This link joins shoulder and elbow on an exoskeleton's left arm, and carries the elbow's lock. Datum: shoulder axis and link's middle plane; mm.

- Shoulder block (10.5 inboard) and forearm (10.5 outboard, 280 below): each two R16 lugs, 9.5 thick, 11.5 apart.
- Shoulder pin 16, head 25 x 4, fixed here. Elbow pin turns here in 18 mm bushes.
- Shoulder swings 50° back, 110° forward; elbow 0 to 120°.
- Inboard cuff, 100 below: root 33 wide, four M4x30 screws, 17 square; its cheek, 2 thick, laps the link's front as far as the middle plane.
- Servo facing outward, axis 217 below: case 40x20, 10 below axis to 30 above; ear holes 48x10. It must float until centred.
- Lock bracket: seat 21 behind datum; M4 screws 2.25 outboard, 177.5 and 239 below; pushes forward with 320 N, and up with 300 N at 171.5.
- Servo coupling 10.4x4x18, reached from behind; three 3.2 leads from the shoulder, one to the coupling and two on to the elbow.
- Elbow 19 N m, 50 when the lock catches a fall of one tooth, and the bracket's pushes grow in proportion; cuff 320 N, briefly 490.
- Ten yearly.

The neighbours' lugs set the section: 30.5 by 32 mm, with a fork at each end. PA12 printed in powder forms the forks, hollows and cable-tie tunnels together; the hinge bores are then reamed.

Two hollow rooms save mass. Between them the link stays nearly solid round the cuff's screws, with a 16 by 6 mm core that lets powder through. The cuff sits in a seat only 2 mm deep, so the link runs on behind it.

The servo's window is 41 by 21 mm, which leaves 0.5 mm of float each way. It cuts deep into the section, so a 5 mm rib backs it. The rib ends in a shoulder that takes the bracket's upward push without loading its screws in shear.

The outer elbow lug lies nearest the lock and is swelled behind. A catch of 50 N m still brings the elbow's bores to 44 MPa, which is their limit. Buttresses stop the shoulder at 50 degrees back and the elbow when straight. Sloped fork roots give the forward range. A hatch in the rear face opens on a clip for the servo's coupling.

The part in build123d (millimetres):

```python
"""Left upper arm."""

from functools import cache
from math import cos, radians, sin, tan
from build123d import *

LEFT, RIGHT = SIDES = (1, -1)
SHOULDER_BACK, SHOULDER_FORWARD = 50, 110
ELBOW_BEND = 120
EDGE = 2
SLOT_EDGE = 1.5
POWDER_D = 7
LUG_T, LUG_GAP, LUG_R, FORK_ROOT = 9.5, 1, 16, 20
FORK_SLOT = LUG_T + 2 * LUG_GAP
LINK_W, LINK_D = 2 * LUG_T + FORK_SLOT, 2 * LUG_R
RECESS_D, HEAD_SINK, CLIP_SINK = 25, 4, 4.5     # the round openings in the cheeks, which take a pin's head or its circlip
PIN_D = 16
SEAT_SLOPE = tan(radians(31))       # a sunk head lies on the cone that a 118 degree drill leaves
BUSH_D = 18
STOP_R, STOP_LAND, STOP_L, RUN_GAP = 27, 4, 28, 0.5     # buttresses that meet behind the hinge
LEAD_IN = 0.3
UPPER_L, UPPER_CUFF_AT = 280, 100
LINK_WALL = 4                       # the links are hollow
UPPER_POWDER = -54
CORE_W, CORE_T = 16, 6              # a core between the upper cuff's screws joins the upper arm's two rooms
KEEL_H = 5                          # a rib on the upper arm's rear face backs the servo's window
SWELL_AT = (3.5, -2)
SWELL_R = 17.5
LEAD_D = 3.2
LANE_X = -9
TIE_W, TIE_T, TIE_BAR_T = 2.5, 1, 1.4
UPPER_TIES_AT = (-43, -75, -178, -245)
CHANNEL_X, CHANNEL_W = -8, 8.5      # channel behind the servo, which passes its plug
HATCH_X, HATCH_AT, HATCH_W, HATCH_L, HATCH_R = 2.5, -144, 11.6, 34, 3
COVER_SCREWS = [(x * 5, -HATCH_L / 2 - 5) for x in (-1, 1)]
COUPLING_Y = 3
COUPLING_Z = -136
COUPLING_W = 10.4
COUPLING_T = 4
COUPLING_L = 18
FINGER_T, FINGER_L, FINGER_TIP, BARB = 1.2, 14, 2.6, 0.5
CUFF_W = 33
CUFF_SCREWS = 17
CUFF_SEAT = 10
NOTCH_PLAY = 0.6
SADDLE_X, SADDLE_BEVEL, SADDLE_R, CHEEK_T, CHEEK_R, CHEEK_PLAY = 2 - LINK_W / 2, 2, 5, 2, 2, 1
PAWL_AT = 63
SERVO_L = 40
SERVO_OFFSET = 10
SERVO_HOLES = [(x, SERVO_OFFSET + y) for y in (-24, 24) for x in (-5, 5)]
WINDOW_L, WINDOW_W, WINDOW_R = 41, 21, 2.5      # the servo floats by 0.5 each way until the lock bracket has centred it
TAPPING_PILOT = 2.3
PILOT_MOUTH = 4
GROMMET_W = 6
GROMMET_TIP_W = 3.8
GROMMET_L = 3
NOTCH_W, NOTCH_L = 4, 7             # a notch under the lower ear lets the grommet and its lead in
FOOT_T = 4
FOOT_TOP = -3
FOOT_LOW = -19
FOOT_TO = 45.5
SHOULDER_L = 7
BRIDGE_SEAT = LUG_R + KEEL_H
RAIL_REAR = BRIDGE_SEAT + FOOT_T
FOOT_SCREWS = [(y, -13) for y in (-22, 39.5)]
UP = (Align.CENTER, Align.CENTER, Align.MIN)
DOWN = (Align.CENTER, Align.CENTER, Align.MAX)
ALONG_X, ALONG_Y = (0, 90, 0), (-90, 0, 0)


def polar(radius, angle):
    """A point at an angle from straight up toward the rear."""
    return radius * sin(radians(angle)), radius * cos(radians(angle))


def rim(part, axis):
    """The edges of a part's two outermost faces along an axis."""
    faces = part.faces().filter_by(axis).group_by(axis)
    return faces[0].edges() + faces[-1].edges()


def turned(*profile):
    """A solid of revolution about z, from (radius, z) points."""
    with BuildPart() as part:
        with BuildSketch(Plane.XZ):
            Polygon(*profile, align=None)
        revolve(axis=Axis.Z)
    return part.part


def cut_fork(part, x, z, way):
    """The chamfered slot between two lugs; way is +1 where the link lies above its axis."""
    with Locations((x, 0, z)):
        Box(FORK_SLOT, 2 * LINK_D, 2 * FORK_ROOT, mode=Mode.SUBTRACT)
    inner = [e for e in part.edges(Select.LAST) if abs(e.center().Y) < 1 and (e.center().Z - z) * way > 0]
    chamfer([e for e in part.edges(Select.LAST) if e not in inner], SLOT_EDGE)


def bend_relief(bend, way):
    """Slopes the front of a fork's root, so that the other link lands flat on it when fully bent."""
    # At the elbow the slope runs out 6 past the slot's chamfer, to give the full bend
    reach = LUG_R * tan(radians(bend / 2))
    with BuildPart() as tool:
        with BuildSketch(Plane.YZ):
            y, z = polar(LUG_R, bend - 90)
            Polygon((y, way * z), (2 * -LUG_R - y, way * (2 * reach - z)), (2 * -LUG_R - y, 0), align=None)
        extrude(amount=FORK_SLOT / 2, both=True)
    return tool.part


def stop_pad(back, way, room=0):
    """One of the two buttresses that meet behind a hinge when it has swung back so far. It stands on one lug and on the fork's root."""
    face, sunk = 90 - back / 2, LUG_R - EDGE
    y, z = polar(STOP_R, face)
    outline = [polar(sunk, face), (y, z), (y, z + STOP_LAND), (LUG_R, z + STOP_L), (sunk, z + STOP_L)]
    with BuildPart() as part:
        with BuildSketch(Plane.YZ.offset(-way * LUG_T / 2)):
            Polygon(*[(u, way * v) for u, v in outline[::way]], align=None)
        extrude(amount=way * (LINK_W / 2 - EDGE + LUG_T / 2))
        Cylinder(room or LUG_R / cos(radians(back / 2)) + RUN_GAP, FORK_SLOT, rotation=ALONG_X, mode=Mode.SUBTRACT)
    return part.part


def bush_seats(sink):
    """Bores for two bushes, which go in from outside; the inner one lies in a recess so deep."""
    r, out, floor = BUSH_D / 2, LINK_W / 2, sink - LINK_W / 2
    tool = turned((0, -out - 1), (RECESS_D / 2, -out - 1), (RECESS_D / 2, floor), (r + LEAD_IN, floor), (r, floor + LEAD_IN),
                  (r, out - LEAD_IN), (r + LEAD_IN, out), (0, out))
    return Rot(ALONG_X) * tool


def pin_seat(sink):
    """The bore for a pin, which goes in from outside, and a recess so deep for its head."""
    r, head, out, mid = PIN_D / 2, RECESS_D / 2, LINK_W / 2, FORK_SLOT / 2
    recess = [(r, out - sink - (head - r) * SEAT_SLOPE), (head, out - sink), (head, out - LEAD_IN), (head + LEAD_IN, out)]
    mouth = recess if sink else [(r, out - LEAD_IN), (r + LEAD_IN, out)]
    tool = turned((0, -out), (r, -out), (r, -mid - LEAD_IN), (r + LEAD_IN, -mid), (r, -mid), *mouth, (0, out))
    return Rot(ALONG_X) * tool


def hollow(top, bottom, side_wall=LINK_WALL):
    """The room inside a link between two heights."""
    with BuildPart() as tool:
        with BuildSketch(Plane.XY.offset(bottom)):
            RectangleRounded(LINK_W - 2 * side_wall, LINK_D - 2 * LINK_WALL, 3)
        extrude(amount=top - bottom)
    return tool.part


def rear(x, z):
    """On a link's rear face, with z out of it and y down the link."""
    return Location((x, LUG_R, z), ALONG_Y)


def powder_hole():
    """Through a wall, from its face z = 0."""
    with BuildPart() as tool:
        Cylinder(POWDER_D / 2, 2 * LINK_WALL + 4)
    return tool.part


def tie_tunnel(leads):
    """The way for a cable tie under a bar in the face z = 0; so many leads run along y."""
    way_t = TIE_T + 0.6
    with BuildPart() as tool:
        with BuildSketch(Plane.XZ):
            RectangleRounded(leads * LEAD_D + 2 * way_t, 2 * (TIE_BAR_T + way_t), way_t)
            Rectangle(leads * LEAD_D, 2 * TIE_BAR_T, mode=Mode.SUBTRACT)
        extrude(amount=TIE_W / 2 + 0.35, both=True)
    return tool.part


def coupling_clip():
    """A seat, two barbed fingers and two end walls for the servo's socket, standing on the upper arm's front wall."""
    wall, seat, top, x = LINK_WALL - LUG_R - 1, COUPLING_Y - COUPLING_T / 2, COUPLING_Y + COUPLING_T / 2, COUPLING_W / 2 + 0.1
    back, barb = x + FINGER_T, COUPLING_W / 2 - BARB
    half = [(back, wall), (back, top + FINGER_TIP), (x + 0.3, top + FINGER_TIP), (barb, top + 0.8), (barb, top + 0.2), (x, top - 0.03),
            (x, top - FINGER_L), (3.5, top - FINGER_L), (3.5, seat)]
    with BuildPart() as part:
        with BuildSketch(Plane.XY.offset(COUPLING_Z - COUPLING_L / 2)):
            Polygon(*half, *[(-u, v) for u, v in reversed(half)], align=None)
        extrude(amount=5, both=True)
        end = [(back, wall), (back, top), (4.3, top), (4.3, seat)]
        for way in (1, -1):
            with BuildSketch(Plane.XY.offset(COUPLING_Z - COUPLING_L / 2 + way * (COUPLING_L / 2 + 0.25))):
                Polygon(*end, *[(-u, v) for u, v in reversed(end)], align=None)
            extrude(amount=2 * way)
    return part.part


def cuff_holes():
    """Four counterbored M4 holes through a link."""
    with BuildPart() as tool:
        with Locations(Plane.YZ.offset(CUFF_SEAT)):
            with GridLocations(CUFF_SCREWS, CUFF_SCREWS, 2, 2):
                Cylinder(2.25, LINK_W, align=DOWN)
                Cylinder(3.75, LINK_W, align=UP)
    return tool.part


def saddle_seat():
    """Shallow seats with round ends for the upper cuff's root and for its cheek."""
    with BuildPart() as tool:
        with BuildSketch(Plane.XZ):
            with Locations((SADDLE_X, 0)):
                RectangleRounded(LINK_W, CUFF_W + 2 * (SADDLE_R - SADDLE_BEVEL), SADDLE_R, align=(Align.MAX, Align.CENTER))
        extrude(amount=LINK_D, both=True)
        with BuildSketch(Plane.YZ.offset(CHEEK_PLAY)):
            with Locations((CHEEK_T + NOTCH_PLAY / 2 - LUG_R, 0)):
                RectangleRounded(LINK_D, CUFF_W + 2 * CHEEK_PLAY, CHEEK_R, align=(Align.MAX, Align.CENTER))
        extrude(amount=-LINK_W)
        fillet(tool.edges().group_by(Axis.X)[-1], CHEEK_PLAY)
    return tool.part


UPPER_TIES = [rear(LANE_X if k else 0, z) for k, z in enumerate(UPPER_TIES_AT)]


def grommet_outline(play=0):
    """The tapered grommet of the servo's lead, from the case's end at y = 0."""
    root, tip = GROMMET_W / 2 + play, GROMMET_TIP_W / 2 + play / 2
    with BuildSketch() as outline:
        Polygon((-root, 0), (-tip, -GROMMET_L - play), (tip, -GROMMET_L - play), (root, 0), align=None)
    return outline.sketch


def servo_seat():
    """What is cut from the upper arm for the servo, its lead and the lock bracket's screws; z = 0 is the arm's outer face."""
    end = SERVO_OFFSET - SERVO_L / 2
    with BuildPart() as tool:
        with BuildSketch():
            with Locations((0, SERVO_OFFSET)):
                RectangleRounded(WINDOW_W, WINDOW_L, WINDOW_R)
            with Locations(*SERVO_HOLES):
                Circle(TAPPING_PILOT / 2)
        extrude(amount=-LINK_W)
        with Locations(*[(x, y, -LINK_W) for x, y in SERVO_HOLES]):
            Cylinder(PILOT_MOUTH / 2, 2, align=UP)
        with BuildSketch():     # the notch for the grommet and its lead
            with Locations((0, end)):
                add(grommet_outline(0.2))
                RectangleRounded(NOTCH_W, 2 * NOTCH_L, 1.5)
        extrude(amount=CHANNEL_X - CHANNEL_W / 2 - LINK_W / 2)
        with BuildSketch(Plane.XY.offset(CHANNEL_X - CHANNEL_W / 2 - LINK_W / 2)):      # the lead turns under the case, and rises behind it
            Polygon((8.5, end + 65), (8.5, end), (-2, end), (-2, end - 14), (13.5, end - 14), (13.5, end + 65), align=None)
        extrude(amount=CHANNEL_W)
        with Locations(*[Plane.YZ.offset(BRIDGE_SEAT) * Pos(y, z) for y, z in FOOT_SCREWS]):     # M4 heat-set inserts
            Cylinder(2.5, 9.5, align=DOWN)
    return tool.part


def keel():
    """The rib behind the servo's window. It runs into the elbow's buttress, and ends in the shoulder that the lock bracket's foot butts on"""
    end = FOOT_TO + SHOULDER_L
    with BuildPart() as part:
        with BuildSketch(Plane.XY.offset(FOOT_LOW)):
            Polygon((LUG_R, STOP_LAND - PAWL_AT), (BRIDGE_SEAT, STOP_LAND - PAWL_AT), (BRIDGE_SEAT, FOOT_TO), (RAIL_REAR, FOOT_TO), (RAIL_REAR, end - EDGE),
                    (RAIL_REAR - EDGE, end), (LUG_R, end), align=None)
        extrude(amount=FOOT_TOP - FOOT_LOW)
    return part.part


def hatch():
    """The opening over the servo's coupling, the ramp that its lead comes down, and pilots for the cover's screws"""
    with BuildPart() as tool:
        with BuildSketch():
            RectangleRounded(HATCH_W, HATCH_L, HATCH_R)
        extrude(amount=-LINK_WALL - 2)
        with BuildSketch(Plane.YZ):
            Polygon((-HATCH_L / 2 - 22, 0), (-HATCH_L / 2, COUPLING_Y - LUG_R - 1), (-HATCH_L / 2, 0), align=None)
        extrude(amount=LEAD_D / 2 + 0.3, both=True)
        with Locations(*COVER_SCREWS):
            Cylinder(TAPPING_PILOT / 2, 9, align=DOWN)
    return tool.part


def outward(side, x, y, z):
    """On a link of that side, with z outward and y up the link."""
    return Plane((side * x, y, z), x_dir=(0, side, 0), z_dir=(side, 0, 0)).location


@cache
def make_left_upper_arm():
    servo_z = PAWL_AT - UPPER_L
    with BuildPart() as part:
        with BuildSketch(Plane.YZ):
            with Locations((0, -UPPER_L / 2)):
                SlotCenterToCenter(UPPER_L, LINK_D, rotation=90)
        extrude(amount=LINK_W / 2, both=True)
        chamfer(rim(part, Axis.X), EDGE)
        cut_fork(part, 0, 0, -1)
        cut_fork(part, 0, -UPPER_L, 1)
        add(stop_pad(SHOULDER_BACK, -1))
        add([bend_relief(SHOULDER_FORWARD, -1), pin_seat(HEAD_SINK)], mode=Mode.SUBTRACT)
        with Locations((0, 0, -UPPER_CUFF_AT)):
            add([saddle_seat(), cuff_holes()], mode=Mode.SUBTRACT)
        with Locations((0, 0, -UPPER_L)):
            with Locations(Location((FORK_SLOT / 2, *SWELL_AT), ALONG_X)):
                Cylinder(SWELL_R, LUG_T, align=UP)
            add([bend_relief(ELBOW_BEND, 1), bush_seats(CLIP_SINK)], mode=Mode.SUBTRACT)
            add(stop_pad(0, 1))
        with Locations(outward(LEFT, LINK_W / 2, 0, servo_z)):
            add(keel())
            add(servo_seat(), mode=Mode.SUBTRACT)
        # Two rooms and the core between them: one above the cuff, and one below it for the servo's coupling
        add([hollow(-FORK_ROOT - 11, CUFF_W / 2 + 3 * LINK_WALL - UPPER_CUFF_AT),
             hollow(HATCH_AT + HATCH_L / 2 + 1, servo_z + FOOT_TO, LINK_WALL + 1)], mode=Mode.SUBTRACT)
        add([rear(HATCH_X, HATCH_AT) * hatch(), rear(0, UPPER_POWDER) * powder_hole()], mode=Mode.SUBTRACT)
        with BuildSketch(Plane.XY.offset(UPPER_POWDER)):
            SlotOverall(CORE_W, CORE_T)
        extrude(amount=HATCH_AT - UPPER_POWDER, mode=Mode.SUBTRACT)
        add([place * tie_tunnel(leads) for place, leads in zip(UPPER_TIES, (3, 2, 2, 2))], mode=Mode.SUBTRACT)
        with Locations((HATCH_X, 0, 0)):
            add(coupling_clip())
    return part.part


result = make_left_upper_arm()
```
